A small ring has to seal and hold a 1/16 inch steel tube in a high-pressure port when its nut is tightened. Distances are along the port from the tube's seat.

- Tube: 1.59 mm outside.
- Port: 1.65 mm pilot to 2.3 mm, then a 40° cone (included angle) up to 4 mm diameter. The 10-32 UNF thread runs from 6.75 to 12 mm, with a 4 mm core.
- Nut: flat end face from 1.7 to 3.8 mm diameter, with a 0.5 mm chamfer. It needs at least 3 mm of full thread in the port.
- Pressure: 34 MPa of water, methanol or acetonitrile, which pushes the tube out with 68 N.
- Number: 18,000 a year, six to a valve.

The ferrule's cone is 34° where the port's is 40°. The slender nose therefore touches first, and tightening the nut squeezes it inward on the tube before the rest of the cone can seat. At the nose the wall is only 0.18 mm, so it yields easily.

With a nose of 2 mm diameter it meets the port 2.8 mm from the tube's seat. A length of 5.2 mm puts its back at 8 mm, which leaves the nut 3.5 mm of full thread beyond its chamfer.

The back is 3.7 mm across: wide enough for the nut's face, and clear of the 4 mm thread core. The 1.65 mm bore slides over the tube.

It is 316 stainless, as the liquid reaches it. At 18,000 a year it comes complete from bar on an automatic lathe.

The model, in FreeCAD:

```python
"""Ferrule. Here z runs from its nose, which meets the port 2.8 mm from the tube's seat, to its back."""

from math import radians, tan
import FreeCAD as App
import Part
from FreeCAD import Vector

TUBE_HOLE = 1.65
FERRULE_CONE = 34  # more slender than the port, so its nose is swaged on the tube first
FERRULE_D, FERRULE_NOSE_D, FERRULE_L = 3.7, 2, 5.2
FERRULE_CONE_L = (FERRULE_D - FERRULE_NOSE_D) / 2 / tan(radians(FERRULE_CONE / 2))


profile = Part.makePolygon([
    Vector(TUBE_HOLE / 2, 0, 0),
    Vector(FERRULE_NOSE_D / 2, 0, 0),
    Vector(FERRULE_D / 2, 0, FERRULE_CONE_L),
    Vector(FERRULE_D / 2, 0, FERRULE_L),
    Vector(TUBE_HOLE / 2, 0, FERRULE_L),
    Vector(TUBE_HOLE / 2, 0, 0),
])
result = Part.Face(profile).revolve(Vector(0, 0, 0), Vector(0, 0, 1), 360)
Part.show(result)
```
